A rotary vacuum union hangs at the foot of a spindle, and its body must not turn with the shaft. Design what stops it, fixed to the slide plate underneath.

Positions in mm are from the spindle axis, heights from the plate's top. The union's body is 12 square with R3 corners, from height 2.5 to 17. A tube socket, 9 across, leaves it to the left at height 10. The plate has two M3 threads, 7 deep, at 27 behind the axis and 4 to each side.

The body has to float a little, because the shaft never runs perfectly true. If the union seizes, the drive puts 1.05 N m into it. To change the belt, technicians pass it through the gap under the union, so your part must come away with the union still in place. One per unit, 300 a year.

The body is square, so two prongs beside it are enough. I cut a fork from 5 mm 304 sheet, 24 mm wide and 38 mm long. It lies flat on the plate, overlaps the lower 2.5 mm of the body and stays 0.5 mm below the tube socket.

The slot is 12.6 mm wide. With 0.3 mm on each side, the body can follow the shaft's run-out. The screws alone don't centre the fork: they have 0.2 mm of play all round and stand only 8 mm apart, so the slot can swing 0.2/4 × 27 = 1.35 mm at the body. Tighten them with a 0.3 mm shim on each side of the body, then pull the shims out to the front. The front is open: with two screws out, the fork slides back from under the tube and the gap is free for the belt.

If the union seizes, its body turns about 6° in the slot, until two opposite corners press on the prongs 5.3 mm apart, with 1,050/5.3 = 198 N. The prong is 5.7 mm wide and is loaded 9.7 mm from its root, so it sees 198 × 9.7/(5 × 5.7²/6) = 71 MPa, well within 304.

The outline needs only a laser and no bends. The corners are R1.5, and the screw holes are drilled.

The model, in CadQuery:

```python
"""Union fork."""

import cadquery as cq

UNION = 12
UNION_PLAY = 0.3
FORK_W, FORK_V, FORK_T, FORK_SCREW = 24, (-6, 32), 5, (4, 27)
CLEARANCE = {2.5: 2.9, 3: 3.4, 4: 4.5, 5: 5.5, 6: 6.6}

outer = FORK_W / 2
inner = UNION / 2 + UNION_PLAY
root = UNION / 2 + 1

result = (
    cq.Workplane("XY")
    .polyline([
        (-outer, FORK_V[0]),
        (-inner, FORK_V[0]),
        (-inner, root),
        (inner, root),
        (inner, FORK_V[0]),
        (outer, FORK_V[0]),
        (outer, FORK_V[1]),
        (-outer, FORK_V[1]),
    ])
    .close()
    .extrude(FORK_T)
    .edges("|Z")
    .fillet(1.5)
    .faces(">Z")
    .workplane(origin=(0, 0, FORK_T))
    .pushPoints([(s * FORK_SCREW[0], FORK_SCREW[1]) for s in (-1, 1)])
    .hole(CLEARANCE[3])
)
```
